- Closes a slot in a chain guard once the reel's shaft is in place, so that fingers and hose can't reach the chain. Datum: the shaft's axis.
- The guard is an upright 2 mm sheet. Its slot is 74 mm high, open at the guard's front edge 114 mm ahead, and ends in a half round about the shaft.
- A 68 mm torque limiter turns in the slot's end.
- This piece lies on the guard's chain side. The chain, an 08B-1, runs with its plates 6 mm from that face and its pins' ends 4.5 mm.
- The guard has two M5 threads, 82 mm ahead of the axis, 47 mm above and below it.
- The leg round the guard is open for 70 mm above and below the axis.
- It must come off for reel service. 60 a year.

A flat cover is enough, since nothing loads it. The chain's pins run 4.5 mm away, so I stay with 2 mm S235, which leaves 2.5 mm. The clip of the chain's joint stands out further than the pins, so it must go on the side away from the cover.

It is 114 mm high and overlaps the 74 mm slot by 20 mm above and below. That takes in the two threads, with the edge 10 mm beyond their centres, and still fits inside the leg's opening. It starts 112 mm ahead of the axis, 2 mm short of the guard's edge, and ends at the axis.

There it has a half-round notch of 37 mm radius. Together with the slot's own end this makes a full 74 mm circle, 3 mm clear of the limiter all round. Because the notch is open to the rear, the cover slides in from the front with the shaft already fitted. Outline and 5.5 mm holes are laser-cut in one pass.

CAD program (build123d, mm):

```python
"""Guard filler. Shuts the guard's slot in front of the shaft.

y runs to the rear from the shaft's axis; z runs up from the deck, 396 below the axis. The face at x = 2 lies on the guard.
"""

import math
from build123d import *

CLEAR = {3: 3.4, 4: 4.5, 5: 5.5, 6: 6.6, 8: 9, 10: 11, 12: 13.5}  # ISO 273, medium
SKIN = 2
DECK = 344
SLIP_D = 68
REEL_Z = 740
REEL_UP = REEL_Z - DECK
LEFT_LEG_FRONT = -117
GUARD_SLOT = SLIP_D + 6
FILLER_H = 114
FILLER_SCREWS = [(-82, REEL_UP + s * 47) for s in (-1, 1)]
CUT = Mode.SUBTRACT


def outline(points):
    """A face through points (u, v). A third number rounds that corner; "arc" marks a point in the middle of an arc."""
    spots, runs = [Vector(*p[:2]) for p in points], []
    for k, p in enumerate(points):
        here, before, after = spots[k], spots[k - 1], spots[(k + 1) % len(spots)]
        if len(p) == 2 or not p[2]:
            runs.append([here])
        elif p[2] == "arc":
            runs.append([before, here, after])
        else:
            a, b = (before - here).normalized(), (after - here).normalized()
            half = math.radians(a.get_angle(b)) / 2
            runs.append([here + a * p[2] / math.tan(half), here + (a + b).normalized() * (p[2] / math.sin(half) - p[2]), here + b * p[2] / math.tan(half)])
    edges = []
    for run, following in zip(runs, runs[1:] + runs[:1]):
        if len(run) == 3:
            edges.append(Edge.make_three_point_arc(*run))
        if (following[0] - run[-1]).length > 1e-6:
            edges.append(Edge.make_line(run[-1], following[0]))
    return Face(Wire(edges))


def window(u0, u1, v0, v1, r=0):
    return outline([(u0, v0, r), (u1, v0, r), (u1, v1, r), (u0, v1, r)])


def holes(plane, points, d, depth=10):
    """Holes at points of a plane, depth to either side of it."""
    with Locations(*[plane.location * Pos(*p) for p in points]):
        Hole(d / 2, depth)


with BuildPart() as part:
    with BuildSketch(Plane.YZ):
        add(window(LEFT_LEG_FRONT + 5, 0, REEL_UP - FILLER_H / 2, REEL_UP + FILLER_H / 2, 3))
        with Locations((0, REEL_UP)):
            Circle(GUARD_SLOT / 2, mode=CUT)
    extrude(amount=SKIN)
    holes(Plane.YZ, FILLER_SCREWS, CLEAR[5])

result = part.part
```
